Four feet hold down the base of a tilting slab table. Each stands under one end of a box rail, 160 mm wide, whose underside is 50 mm above the floor.

Use the rail's centreline and the outer face of its end plate as datum. The end plate is 180 mm wide and 20 mm thick, and comes down to 15 mm above the floor. From 164 to 176 mm along the rail an upright web comes down to the same height. It runs across, from the rail's inner side to 175 mm outward. Each foot takes one M20 floor anchor, which must be reachable with a socket from above.

With a 3000 kg slab almost upright, a front foot presses down with about 28 kN and a rear one pulls up with about 6 kN. The floor is wet concrete. One design should serve all corners; 600 pieces a year.

End plate and web both stop 15 mm above the floor, so the foot is a 15 mm plate under them, welded to both. In S235 it is simply laser-cut, 270 x 200 mm with 5 mm corners.

Across the rail it starts flush with the end plate's inner edge and runs 180 mm outward. That puts the 24 mm anchor hole 138 mm from the centreline, well outside the rail, where a socket reaches it. Along the rail it covers both uprights, from 0 to 200 mm.

The rear feet decide the bending. The anchor lies 64 mm from the web, so 6 kN gives 0.38 kN m. On its way to the web the pull spreads 64 mm inward, but only 42 mm outward, where the plate ends. A strip about 106 mm wide then sees 97 MPa, still well under the 235 MPa at which S235 yields. The front feet only press: 28 kN on 270 x 200 mm is 0.5 MPa, easy for concrete.

The hole lies midway along the 200 mm side, so one plate fits left and right, front and rear.

The part in build123d (millimetres):

```python
"""Base foot. x runs outward from the rail's centreline, y = 0 lies 100 mm along the rail from the end plate's outer face, and z = 0 is the floor."""

from build123d import *

ANCHOR_HOLE = 24  # for M20 floor anchors
END_W = 180
FOOT = (270, 200, 15)
UP = (0, 0, 1)
HANGING = (Align.CENTER, Align.CENTER, Align.MAX)


def at(x=0, y=0, z=0, up=UP, along=None):
    """A place whose own z points along up, and whose own x along along."""
    return Location(Plane((x, y, z), x_dir=along, z_dir=up))


def holes(places, d, depth, mouth=0):
    """Holes into the faces that the places stand on. mouth: the diameter of a 90 degree countersink or lead-in."""
    with Locations(*places):
        Cylinder(d / 2, depth, align=HANGING, mode=Mode.SUBTRACT)
        if mouth:
            Cone(d / 2, mouth / 2, (mouth - d) / 2, align=HANGING, mode=Mode.SUBTRACT)


def plate(outline, t, corner=0, plane=Plane.XY, mode=Mode.ADD, taper=0):
    with BuildSketch(plane) as face:
        Polygon(*outline, align=None)
        if corner:
            fillet(face.vertices(), corner)
    extrude(face.sketch, amount=t, dir=plane.z_dir, taper=taper, mode=mode)


def rectangle(xs, ys):
    return [(xs[0], ys[0]), (xs[1], ys[0]), (xs[1], ys[1]), (xs[0], ys[1])]


long, wide, t = FOOT
with BuildPart() as foot:
    plate(rectangle((-END_W / 2, long - END_W / 2), (-wide / 2, wide / 2)), t, 5)
    holes([at(long - END_W / 2 - 42, 0, t)], ANCHOR_HOLE, t)

result = foot.part
```
